Seventeen of these sheets and one end sheet form the wound core of a small three-pole motor. Dimensions are from the rotor axis.
- Shaft: 1.0 mm, with a knurl 1.05 mm across that must hold the stack.
- Magnets: 8.4 mm bore round the core.
- Stack height: about 6.3 mm.
- Three coils at 120 degrees, each wound in place round its pole, from 1.3 to 2.7 mm radius and 0.6 thick.
- End insulators have three studs, 0.76 mm across and 0.15 high, at 3.2 mm radius on the poles' centre lines.
- Flux: about 26 microweber in each pole, reversing at up to 530 Hz.
- The stack must hold together before it reaches the shaft.
- 8.5 million sheets a year.

Reversing flux calls for thin insulated sheet, and 8.5 million pieces call for a die. I stamp M270-35A electrical steel, 0.35 mm thick.

Each arm is 2.3 mm wide. Over the 6.3 mm stack that is 14.5 mm², so 26 microweber gives 1.8 T, about as much as this steel carries well. The outside is 8.0 mm, which leaves an air gap of 0.2. Gaps of 1.2 mm between the pole shoes let the wire in.

A half-sheared button in each arm, 0.8 mm across and 0.17 high, locks into the sheet beside it. The die thus delivers a finished stack without glue or rivets. The buttons lie at 3.2 mm radius, so the hollows also take the insulator's studs. The bore is 1.01 mm: it slips along the plain shaft and grips only on the knurl.

The model, in CadQuery:

```python
"""Lamination."""

import cadquery as cq

ROTOR_D, CORE_HUB_D, SHOE_R, SLOT_GAP = 8, 3, 3.4, 1.2
ARM_W = 2.3  # carries the flux of the warm magnets at 1.8 T or less
POLES = 3
LAMINATION_T = 0.35
LOCK_R, LOCK_D, LOCK_H = 3.2, 0.8, 0.17  # a half-sheared interlock in each arm; the last sheet is pierced instead
CORE_BORE = 1.01


def core_outline(arm_w, shoe_r=SHOE_R):
    """Hub, three arms and their pole shoes."""
    arm_l = SHOE_R + 0.1
    return (
        cq.Sketch()
        .circle(ROTOR_D / 2)
        .circle(shoe_r, mode="s")
        .parray(SHOE_R, 180 / POLES, 360, POLES)
        .rect(2, SLOT_GAP, mode="s")
        .reset()
        .parray(arm_l / 2, 0, 360, POLES)
        .rect(arm_l, arm_w)
        .reset()
        .circle(CORE_HUB_D / 2)
        .clean()
    )


result = (
    cq.Workplane("XY")
    .placeSketch(core_outline(ARM_W))
    .extrude(LAMINATION_T)
    .polarArray(LOCK_R, 0, 360, POLES)
    .circle(LOCK_D / 2)
    .extrude(LAMINATION_T + LOCK_H)
    .polarArray(LOCK_R, 0, 360, POLES)
    .circle(LOCK_D / 2)
    .cutBlind(LOCK_H)
    .cut(cq.Workplane("XY").circle(CORE_BORE / 2).extrude(LAMINATION_T))
)
```
